- Keeps a waiting table tennis ball from rolling out of a discharge tube until the next one pushes it.
- Datum: the tube's axis at its rear end, x along the throw.
- Tube: 48 across outside; its drafted bore widens from 43.2 at the datum to 43.7 at x 26. A flat land lies 27 below the axis, with a 2.2 tapping screw at x 4.
- A slot 5.6 wide runs through the tube's floor from x 8 to 24.
- Balls: 2.7 g, 40.0 to 40.6 across, up to 80 a minute, pushed with 19 N at the feeder's rated torque.
- The tube may dip 20°.
- Yearly need: 3,000.

A ball on a 20° slope pulls with only 0.01 N, so a very soft stop is enough, but it flexes 80 times a minute. That calls for spring strip: 301 stainless, 0.3 mm thick and 5 mm wide, cut and formed in one pass and then tumbled.

The strip is screwed on outside the tube, so the balls never meet the screw. From there it rises at 30° through the slot, and its crest stands about 4.4 mm above the floor. The end turns down again, so that no edge faces a ball.

A passing ball has 3.1 to 3.7 mm of free height there and must press the crest down by 0.7 to 1.3 mm. At about 0.8 N/mm that costs about 1 N of the feeder's 19. The pressed strip leaves the land and bends from the screw's head, about 20 mm behind the crest. The bending stress there is near 270 MPa, moderate for hard 301; its life is still to be tested.

The model, in CadQuery:

```python
"""Ball spring. Holds the next ball back until the feeder pushes it. It is screwed on outside the tube, so that the balls meet only its ramp.
The origin lies on the land, 27 below the tube's axis at its rear end; x runs along the throw, y up"""

import math
import cadquery as cq

LEAF_T = 0.3
LEAF_W = 5
LEAF_R = 2
LEAF_HOLE = 2.4
LEAF_SCREW = 4
LEAF_LEGS = (8, 18, 3)
LEAF_BENDS = (30, 50)


def chord(radius, bend, direction):
    """The step from one end of a bend to the other."""
    length = 2 * radius * math.sin(math.radians(bend / 2))
    return length * math.cos(math.radians(direction)), length * math.sin(math.radians(direction))


up, down = LEAF_BENDS
tip = up - down

leaf = (
    cq.Workplane("XY")
    .lineTo(LEAF_LEGS[0], 0)
    .tangentArcPoint(chord(LEAF_R, up, up / 2))
    .polarLine(LEAF_LEGS[1], up)
    .tangentArcPoint(chord(LEAF_R + LEAF_T, down, up - down / 2))
    .polarLine(LEAF_LEGS[2], tip)
    .polarLine(LEAF_T, tip - 90)
    .polarLine(LEAF_LEGS[2], tip + 180)
    .tangentArcPoint(chord(LEAF_R, down, up - down / 2 + 180))
    .polarLine(LEAF_LEGS[1], up + 180)
    .tangentArcPoint(chord(LEAF_R + LEAF_T, up, up / 2 + 180))
    .lineTo(0, -LEAF_T)
    .close()
    .extrude(LEAF_W / 2, both=True)
)
screw_hole = cq.Workplane("XZ", origin=(LEAF_SCREW, 0, 0)).circle(LEAF_HOLE / 2).extrude(1, both=True)

result = leaf.cut(screw_hole)
```
